One driven wheel of a 180 kg vehicle hangs on this shaft. Measure along it from the wheel's middle plane, outward positive.

A side gear with 18 internal splines, module 1, 25 degrees, sits from −503 to −487. A neck with a 20.5 mm bore follows, to −413. A 20 mm oil seal has its lip at −409; the shaft is pushed in through it from outside. A 6204 bearing (bore 20) lies from −58 to −44, then a 15 mm spacer, then the brake drum's 19 mm bore from −29 to 1, with a 6×6×25 key. A 3 mm washer and a thin M16×1.5 castle nut with a 4 mm split pin close the stack.

A brake upstream can load the shaft with 100 N m. At worst the wheel carries 880 N, with 620 N sideways at the floor, 210 mm below. 100 a year.

Assembly sets the inner end: the spline has to pass the seal's lip, so its tips are 19.6 mm, under the 20 mm land. Between spline and land is a waist of 15 mm. The hob runs out into it, and a 30 degree cone at its end leads the lip on to the land. At 100 N m the waist sees 16 × 100 / (π × 0.015³) = 151 MPa.

Outside the seal the shaft keeps 25 mm, which leaves a shoulder for the bearing. Bending is worst at the key, where 880 N × 24 mm + 620 N × 210 mm ≈ 151 N m meets a section of about 540 mm³: 280 MPa. As occasional loads, 42CrMo4 bought at 30 HRC takes both and can still be turned and hobbed, so nothing warps in a furnace afterwards.

Bearing and drum are pressed on, at 20.01 and 19.04 mm. The thread's shoulder stops at 0.5, just inside the drum's face, so the nut clamps the stack. Seal land and bearing seat are ground.

The part in build123d (millimetres):

```python
"""Right half shaft."""

import math
from build123d import *

WHEEL_X = 485
LEAD_IN = 0.6


def hole(at, along, d, depth, **more):
    """A drilled hole; more: tap, tap_depth, pitch, ream, countersink, angle (180: flat bottom)."""
    return {"at": list(at), "along": list(along), "d": d, "depth": depth, **more}


LEFT = (-1, 0, 0)
BEARINGS = {"6204": (20, 47, 14, 28.6), "6005": (25, 47, 12, 32), "6002": (15, 32, 9, 20.4), "6201": (12, 32, 10, 18.4)}  # bore, outside, width, inner ring
CASTLE_NUTS = {10: (16, 8, 12, 2.5), 12: (18, 7, 12, 3.2), 16: (24, 10, 16, 4)}  # across flats, hexagon, whole height, split pin
KEYWAYS = {5: (3, 2.3), 6: (3.5, 2.8)}  # DIN 6885: depth in the shaft, in the hub
BEARING_GRIP = 0.01


def pin_height(size):
    """Of the split pin over a castle nut's face."""
    return CASTLE_NUTS[size][1] + CASTLE_NUTS[size][3] / 2 + 0.2


HUB_OUT = 1
SPACER_L = 15
WHEEL_BEARING_W = BEARINGS["6204"][2]
AXLE_NUT_Z, STUB_END = HUB_OUT + 3, 24
AXLE_PIN_Z = AXLE_NUT_Z + pin_height(16)
STUB_D, STUB_THREAD, STUB_SHOULDER = BEARINGS["6204"][0], (16, 1.5), HUB_OUT - 0.5  # 6204 seat and M16 x 1.5
STUB = [(STUB_D / 2, STUB_SHOULDER, LEAD_IN), (STUB_THREAD[0] / 2, STUB_SHOULDER), (STUB_THREAD[0] / 2, STUB_END, 1.2), (0, STUB_END)]
STUB_HOLES = [hole((8, 0, AXLE_PIN_Z), LEFT, 4, 19)]
BACKLASH = 0.12
AXLE_SEAL_Z = 73
SIDE_FRONT = 11
SIDE_BACK = 19
REGISTER_Z = -9
THRUST_WASHER = (37, 1)
SIDE_FLOAT = 0.1
DIFF_Z = REGISTER_Z - THRUST_WASHER[1] - SIDE_FLOAT - SIDE_BACK
SPLINE_TEETH, SPLINE_MODULE, SPLINE_SHIFT, SPLINE_ANGLE, SPLINE_L, SPLINE_PLAY = 18, 1, -0.2, 25, 18, 0.1  # it passes through the seal
WAIST_D, WAIST_ROUND, WAIST_CONE = 15, 2.5, 30  # 151 MPa with the brake on
HALF_SHAFT_D, SEAL_LAND = 25, (AXLE_SEAL_Z - 0.5 - WHEEL_X, AXLE_SEAL_Z + 12 - WHEEL_X)  # the lip runs 3 from the land's nearer end
DRUM_HUB_BORE = 19
AXLE_JOURNAL, DRUM_JOURNAL = STUB_D + BEARING_GRIP, DRUM_HUB_BORE + 0.04  # bearing and drum are drawn on with a sleeve nut; the drum's fit carries 130 N m beside the key
SPLINE_START = {"left": -DIFF_Z + SIDE_FRONT - 2, "right": DIFF_Z + SIDE_FRONT - 2}
BACKPLATE_Z = -58
AXLE_CLIP_Z = BACKPLATE_Z + WHEEL_BEARING_W
DRUM_BOSS_Z = AXLE_CLIP_Z + SPACER_L
DRUM_KEY = (6, 25, -14.5)


def half_shaft_profile(side):
    """Spline, seal land, bar, and the stub for bearing, drum and nut"""
    start, tip = SPLINE_START[side] - WHEEL_X, SPLINE_MODULE * (SPLINE_TEETH / 2 + 1 + SPLINE_SHIFT)
    return [(0, start), (tip, start, 1), (tip, SEAL_LAND[0] - 2), (STUB_D / 2, SEAL_LAND[0] - 1), (STUB_D / 2, SEAL_LAND[1]), (HALF_SHAFT_D / 2, SEAL_LAND[1] + 5),
            (HALF_SHAFT_D / 2, BACKPLATE_Z, 0.3), (AXLE_JOURNAL / 2, BACKPLATE_Z), (AXLE_JOURNAL / 2, DRUM_BOSS_Z - 5),
            (DRUM_JOURNAL / 2, DRUM_BOSS_Z - 3), (DRUM_JOURNAL / 2, STUB_SHOULDER, LEAD_IN), *STUB[1:]]


def half_shaft_waist(side):
    """The hob runs out in it, and its cone leads the seal's lip on to the land"""
    start, slope = SPLINE_START[side] - WHEEL_X + SPLINE_L, math.tan(math.radians(WAIST_CONE))
    return [(STUB_D / 2 + 1, start), (WAIST_D / 2, start, WAIST_ROUND), (WAIST_D / 2, SEAL_LAND[0] - (STUB_D - WAIST_D) / 2 / slope, 2 * WAIST_ROUND), (STUB_D / 2 + 1, SEAL_LAND[0] + 1 / slope)]


def spline_face(side):
    start = SPLINE_START[side] - WHEEL_X
    return start, start + SPLINE_L + WAIST_ROUND


HANGING = (Align.CENTER, Align.CENTER, Align.MAX)


def chamfered(points):
    """The corners of a closed outline; a third number breaks that corner."""
    out = []
    for k, p in enumerate(points):
        if len(p) == 2:
            out.append(tuple(p))
            continue
        for q in (points[k - 1], points[(k + 1) % len(points)]):
            far = math.dist(p[:2], q[:2])
            out.append((p[0] + (q[0] - p[0]) * p[2] / far, p[1] + (q[1] - p[1]) * p[2] / far))
    return out


def half_section(points):
    """Radius and height, to be revolved about z."""
    with BuildSketch(Plane.XZ) as sketch:
        with BuildLine():
            Polyline(*chamfered(points), close=True)
        make_face()
    return sketch.sketch


def rounded_section(points):
    """Radius and height, to be revolved about z; a third number rounds that corner."""
    with BuildSketch(Plane.XZ) as sketch:
        with BuildLine():
            Polyline(*[p[:2] for p in points], close=True)
        make_face()
        for r, z, radius in (p for p in points if len(p) == 3):
            fillet(sketch.vertices().sort_by_distance((r, z, 0))[0], radius)
    return sketch.sketch


def drill(holes):
    for h in holes:
        with Locations(Plane(h["at"], z_dir=-Vector(h["along"]))):
            Cylinder(h.get("ream", h["d"]) / 2, h["depth"], align=HANGING, mode=Mode.SUBTRACT)
            if "tap" in h:
                Cylinder(h["tap"] / 2, h["tap_depth"], align=HANGING, mode=Mode.SUBTRACT)
            if "countersink" in h:
                Cone(h["d"] / 2, h["countersink"] / 2, (h["countersink"] - h["d"]) / 2, align=HANGING, mode=Mode.SUBTRACT)


def shaft_keyway(d, width, length, middle):
    """A closed keyway on the +x side of a shaft along z."""
    with BuildSketch(Plane.YZ.offset(d / 2 - KEYWAYS[width][0])) as slot:
        with Locations((0, middle)):
            SlotOverall(length, width, rotation=90)
    extrude(slot.sketch, amount=width, mode=Mode.SUBTRACT)


def polar(r, a):
    return r * math.cos(a), r * math.sin(a)


def toothed(teeth, flank):
    """A wheel with a tooth on +x; flank: radius and half the tooth's angle at its root, the start of its curve, its middle and its tip."""
    edges, step = [], 2 * math.pi / teeth
    for k in range(teeth):
        rise, fall = ([polar(r, k * step + way * a) for r, a in flank] for way in (-1, 1))
        for side in (rise, fall):
            edges.append(Edge.make_three_point_arc(*side[-3:]))
            if len(side) == 4:
                edges.append(Edge.make_line(*side[:2]))
        edges.append(Edge.make_three_point_arc(rise[-1], polar(flank[-1][0], k * step), fall[-1]))
        edges.append(Edge.make_line(fall[0], polar(flank[0][0], (k + 1) * step - flank[0][1])))
    face = Face(Wire.combine(edges)[0])
    return face if face.normal_at().Z > 0 else -face


def involute(module, teeth, shift=0, angle=20, backlash=BACKLASH, over=0.1):
    """A spur gear's section, with tips that stand over the blank."""
    pitch, a = module * teeth / 2, math.radians(angle)
    base, root, tip = pitch * math.cos(a), pitch + (shift - 1.25) * module, pitch + (shift + 1) * module + over

    def half(r):
        b = math.acos(min(base / r, 1))
        return (module * (math.pi / 2 + 2 * shift * math.tan(a)) - backlash / 2) / (2 * pitch) + math.tan(a) - a - math.tan(b) + b

    start = max(base, root)
    return toothed(teeth, [(r, half(r)) for r in [root] * (root < base) + [start, (start + tip) / 2, tip]])


def cut_teeth(module, teeth, face, **more):
    with BuildSketch(Plane.XY.offset(face[0])) as gaps:
        Circle(module * (teeth / 2 + 3))
        add(involute(module, teeth, **more), mode=Mode.SUBTRACT)
    extrude(gaps.sketch, amount=face[1] - face[0], mode=Mode.SUBTRACT)


side = "right"

with BuildPart() as shaft:
    revolve(half_section(half_shaft_profile(side)), Axis.Z)
    revolve(rounded_section(half_shaft_waist(side)), Axis.Z, mode=Mode.SUBTRACT)
    cut_teeth(SPLINE_MODULE, SPLINE_TEETH, spline_face(side), shift=SPLINE_SHIFT, angle=SPLINE_ANGLE, backlash=SPLINE_PLAY)
    shaft_keyway(DRUM_HUB_BORE, *DRUM_KEY)
    drill(STUB_HOLES)

result = shaft.part
```
